Please draw the plate that closes an actuator's gear chamber and carries its motor, 25 a year. Datum: screw axis, y toward the motor.

- Gearbox rim: 78 wide, y -55 to 90, R25, 5 mm broad; M4 threads at (±26.5, -42.5), (±26.5, 77.5).
- Screw's 8 mm tail passes at (0, 0).
- Idler's fixed 4 mm pin ends here, at (0, 28.8); gear forces of about 200 N are shared by its two ends.
- Motor, 0.5 kg and 66 long, at (0, 52.8): 17.5 mm pilot, M4 threads at x ±14.5.
- Cover pillars, M4: (±29, 64), (0, -45).
- Switch bracket, M3 screws: (-23, -22), (-23, 4).
- Terminal strip, M3 screws: (24, -23), (24, 15).
- The cover's inside, 73 x 140 with R22.5, slides over this plate's edge.

It sits behind the cover, but may see damp.

Everything here lies in one plane, so a flat laser-cut plate does the whole job. I take 4 mm 6061, anodised black: stiff enough for a half-kilogram motor, and thick enough for eight turns of an M3 thread, so bracket and terminals need no nuts.

The outline is 72.4 x 139.4 mm. That leaves the cover 0.3 mm a side, and the plate's edge becomes the spigot that centres it. The plate still laps the gearbox's rim by 2.2 mm all round.

The idler pin's hole decides the gears' mesh, so it is reamed to 4.05 mm after cutting; a laser hole isn't close enough. The motor's pilot hole is 17.6 mm for its 17.5 mm boss. The screw's tail gets 9 mm and never touches.

Nine 4.5 mm holes take the M4 screws for gearbox, motor and pillars.

The part in CadQuery (millimetres):

```python
"""Jack plate."""

import cadquery as cq

STRIP_PITCH = 38
TAIL_D = 8
HOUSING_W = 78
HOUSING_Y = (-55, 90)
HOUSING_R = 25
JACK_PLATE_T = 4
JACK_COVER_T = 2.5
SPUR_MODULE = 0.8
PINION_TEETH = 12
IDLER_TEETH = 48
SCREW_TEETH = 60
IDLER_PIN_D = 4
IDLER_Y = SPUR_MODULE * (PINION_TEETH + SCREW_TEETH) / 2
JACK_MOTOR_Y = IDLER_Y + SPUR_MODULE * (PINION_TEETH + IDLER_TEETH) / 2
JACK_MOTOR_SCREWS = [(x, JACK_MOTOR_Y) for x in (-14.5, 14.5)]
JACK_PLATE_SCREWS = [(x, y) for x in (-26.5, 26.5) for y in (-42.5, 77.5)]
PILLARS = [(-29, 64), (29, 64), (0, -45)]
JACK_STRIP_AT = (24, -4)
JACK_COVER_PLAY = 0.3
LEG_SCREWS = [(-23, -22), (-23, 4)]
CLEAR = {2: 2.4, 3: 3.4, 4: 4.5, 5: 5.5, 6: 6.6, 8: 9, 10: 11, 12: 13.5}
SLIP = 0.05

JACK_STRIP_SCREWS = [(JACK_STRIP_AT[0], JACK_STRIP_AT[1] + k * STRIP_PITCH / 2) for k in (-1, 1)]


def make_jack_plate():
    """Its edge is the spigot that the cover's rim goes over."""
    inset = JACK_COVER_T + JACK_COVER_PLAY
    return (
        cq.Workplane("XY")
        .moveTo(0, sum(HOUSING_Y) / 2)
        .rect(HOUSING_W - 2 * inset, HOUSING_Y[1] - HOUSING_Y[0] - 2 * inset)
        .extrude(JACK_PLATE_T)
        .edges("|Z")
        .fillet(HOUSING_R - inset)
        .faces(">Z")
        .workplane(origin=(0, 0, JACK_PLATE_T))
        .pushPoints([(0, 0)])
        .hole(TAIL_D + 1)
        .pushPoints([(0, IDLER_Y)])
        .hole(IDLER_PIN_D + SLIP)
        .pushPoints([(0, JACK_MOTOR_Y)])
        .hole(17.6)
        .pushPoints(JACK_PLATE_SCREWS + JACK_MOTOR_SCREWS + PILLARS)
        .hole(CLEAR[4])
        .pushPoints(LEG_SCREWS + JACK_STRIP_SCREWS)
        .hole(3)
    )


result = make_jack_plate()
```
